Carries all parts of an 8.5 kg rack switch, which hangs by its sides. Datum: front left corner, underside. Fans: F = 34/93/152/211/270; supplies: S = 339.25/402.25.
- Faces: sides x 1.2/436.8, rear y 473. The front panel's flanges need the floor behind y 9.7, walls behind y 4.
- Cover at z 42; z 43.2 over x 12–302 behind y 413. M3: x 5/433, y 16.5/155/293/463; F+25.2, y 463.
- Rear openings, full height: F−20.3 to F+21.3; S±25.55.
- Rear holes (x, z): M3 F−25.5, 36; light 1.8 F−22.7, 14.7; countersunk M3 S−31.15, 26; M4 earth; 5x7 tie slot.
- Brackets, M4 each side: y 26/126/217/242, z 8.5/33.5.
- Floor, M3 (x/y): 13/40 390/26 13/104 95/104 175/104 255/104 345/104 13/229 140/238 270/280 314/228 371/228 416/222 13/330 140/330 270/330 48/390 107/390 166/390 225/390 284/390 20/378 138/378 284/378; tag pins 354.5/16 354.5/28.
- 3,000 yearly; little tool money.

Everything hangs from the two sides, so floor and side walls are one sheet, bent into a U. I choose 1 mm electro-galvanised DC01 steel (DC01+ZE), laser cut and bent on a brake: 3,000 a year doesn't pay for press tools, and steel takes spot welds and clinch nuts.

The seven rear openings run the full height. What remains of the rear wall is eight posts, bent up from the floor. The narrowest, at the right corner, is 7.2 mm wide. The cover ties five of them together: these end in lips at z 43.2, which carry its screws.

The side walls turn inward at the top as lips that reach x 9.5 from each side. They stiffen the long walls and give the cover's edge screws a seat. The eight 4.2 mm holes for these screws start only 0.2 mm from the bend, where about 2 mm is needed: cut to size in the flat, they would be pulled oval and grip their clinch parts badly. So I have them lasered as 3 mm pilot holes and drilled to 4.2 mm after bending, before the clinch parts go in. The drill takes off 0.6 mm all round, and with it what the bend has pulled out of shape. The model below is the finished part, with the eight holes at 4.2 mm; the flat pattern for the laser has them at 3 mm.

One millimetre is too thin for threads. M3 clinch parts go into 4.2 mm holes and M4 nuts into 5.4 mm holes. The sheet is painted, with the earth point masked; there the zinc keeps rust away.

The part in FreeCAD (millimetres):

```python
"""Base."""

import FreeCAD as App
import Part
from FreeCAD import Vector

W, D, H = 438, 473, 43
T, R = 1, 0.5  # sheet, inside bend radius
BEND = T + R
GAP, PLAY = 0.2, 0.3  # at seams; beside what slides
WALL_X, DECK = T + GAP, H - T  # outside of the side walls, underside of the cover
LIP, FLANGE, REAR_LIP = 9.5, 9.5, 15
SEAM = FLANGE + GAP
STRIP_Y = 4
NUT_HOLE = 4.2
M4_NUT_HOLE = 5.4
BRACKET_HOLES = [(y, z) for y in (26, 126, 217, 242) for z in (8.5, 33.5)]
EARTH = (305.5, 7.5)
TIE_MOUNT, TIE_MOUNT_W, TIE_MOUNT_H = (305.5, 16.5), 5, 7
EMBOSS = 1.2
FIELD_X = (12, 302)
HEAD_D = 5
HEAD_H = 0.6
EDGE_SCREW_X = 5
FRONT_SCREW_Y, REAR_SCREW_Y = 16.5, D - 10
SIDE_SCREWS = [(x, y) for x in (EDGE_SCREW_X, W - EDGE_SCREW_X) for y in (FRONT_SCREW_Y, 155, 293, REAR_SCREW_Y)]  # 3 mm pilots in the flat, drilled to NUT_HOLE after bending
BOARD_SCREWS = [(13, 40), (390, 26), (13, 104), (95, 104), (175, 104), (255, 104), (345, 104), (13, 229), (140, 238), (270, 280),
                (314, 228), (371, 228), (416, 222), (13, 330), (140, 330), (270, 330)]
LAMP_HOLE = 1.8
TAG_X = 354.5
TAG_PIN_YS = (16, 28)
FAN_XS, FAN_Z = [34 + 59 * i for i in range(5)], 22
FAN = 40
TRAY_SIDE = 21
THUMB = (-25.5, 14)
FAN_LAMP = (-22.7, -7.3)
FAN_BOARD_SCREWS = [(x + 14, 390) for x in FAN_XS] + [(x, 378) for x in (20, 138, 284)]
FIELD_SCREWS = [(x + 25.2, REAR_SCREW_Y) for x in FAN_XS]
PSU_W = 50.5
PSU_XS = [339.25, 402.25]
BAY = PSU_W / 2 + PLAY
BAY_SCREW_X = -5.6
BAY_SCREW_Z = 26

TO_RIGHT, TO_FRONT, TO_REAR, UP = Vector(1, 0, 0), Vector(0, -1, 0), Vector(0, 1, 0), Vector(0, 0, 1)


def about(middle, width):
    return middle - width / 2, middle + width / 2


def block(xs, ys, zs):
    size = [b - a for a, b in (xs, ys, zs)]
    return Part.makeBox(*size, Vector(xs[0], ys[0], zs[0]))


def pins(points, d, length, direction):
    return [Part.makeCylinder(d / 2, length, Vector(*p), direction) for p in points]


def rounded(solid, radius, bends):
    """The block with some edges rounded; bends judges an edge by its middle, seen from the block's centre."""
    centre = solid.CenterOfMass
    return solid.makeFillet(radius, [e for e in solid.Edges if bends(e.CenterOfMass - centre)])


def folded(outer, inner, bends):
    """Bent sheet, from the blocks that bound its outer and inner faces."""
    return rounded(block(*outer), BEND, bends).cut(rounded(block(*inner), R, bends))


inner, foot = WALL_X + BEND + PLAY, D - BEND - T / 2
length = (STRIP_Y, D)
base = folded(
    ((WALL_X, W - WALL_X), length, (0, DECK)),
    ((WALL_X + T, W - WALL_X - T), length, (T, DECK - T)),
    lambda v: abs(v.y) < 0.01,  # all edges along Y
)
base = base.cut(block((LIP, W - LIP), length, (DECK - T, DECK)))
base = base.cut(block((0, W), (0, SEAM), (0, BEND + T)))
base = base.cut(block((0, W), (foot, D), (0, BEND + T / 2)))

# rear wall, with a lip under the cover's raised field
top, lip_end = DECK + EMBOSS, FIELD_X[1] - 2
wall_xs, lip_xs = (inner, W - inner), (FAN_XS[0], lip_end)
rear_wall = folded(
    (wall_xs, (foot - T, D), (0, DECK - GAP)),
    (wall_xs, (foot - T, D - T), (T, DECK - GAP)),
    lambda v: abs(v.x) < 0.01 and v.y > 0 and v.z < 0,  # bottom rear edge
)
rear_lip = folded(
    (lip_xs, (D - REAR_LIP, D), (0, top)),
    (lip_xs, (D - REAR_LIP, D - T), (T, top - T)),
    lambda v: abs(v.x) < 0.01 and v.y > 0,  # both rear edges along X
)
base = base.fuse(rear_wall).removeSplitter()
base = base.cut(block((FAN_XS[0], lip_end + T), (D - T, D), (top - BEND - T / 2, top)))
base = base.fuse(rear_lip).removeSplitter()

for xs in ((0, LIP + PLAY), (W - LIP - PLAY, W)):
    base = base.cut(block(xs, (foot, D), (DECK - BEND - PLAY, H)))
for x in FAN_XS:
    xs = (x - FAN / 2 - PLAY, x + TRAY_SIDE + PLAY)
    base = base.cut(block(xs, (foot, D), (0, top)))
    base = base.cut(block(xs, (D - REAR_LIP, D), (DECK - T, top)))
for x in PSU_XS:
    base = base.cut(block(about(x, 2 * BAY), (foot, D), (0, H)))

base = base.cut(block(about(TIE_MOUNT[0], TIE_MOUNT_W), (D - T, D), about(TIE_MOUNT[1], TIE_MOUNT_H)))
base = base.cut(pins([(x + THUMB[0], D, FAN_Z + THUMB[1]) for x in FAN_XS], NUT_HOLE, T, TO_FRONT))
base = base.cut(pins([(x + FAN_LAMP[0], D, FAN_Z + FAN_LAMP[1]) for x in FAN_XS], LAMP_HOLE, T, TO_FRONT))
base = base.cut(pins([(EARTH[0], D, EARTH[1])], M4_NUT_HOLE, T, TO_FRONT))
for x in PSU_XS:
    screw_x = x - BAY + BAY_SCREW_X
    base = base.cut(pins([(screw_x, D, BAY_SCREW_Z)], HEAD_D - 2 * HEAD_H, T, TO_FRONT))
    base = base.cut(Part.makeCone(HEAD_D / 2 - HEAD_H, HEAD_D / 2, HEAD_H, Vector(screw_x, D - HEAD_H, BAY_SCREW_Z), TO_REAR))
base = base.cut(pins([(0, y, z) for y, z in BRACKET_HOLES], M4_NUT_HOLE, W, TO_RIGHT))
base = base.cut(pins([(x, y, DECK - T) for x, y in SIDE_SCREWS + FIELD_SCREWS], NUT_HOLE, T + EMBOSS, UP))
floor_holes = BOARD_SCREWS + FAN_BOARD_SCREWS + [(TAG_X, y) for y in TAG_PIN_YS]
base = base.cut(pins([(x, y, 0) for x, y in floor_holes], NUT_HOLE, T, UP))

result = base.removeSplitter()
Part.show(result)
```
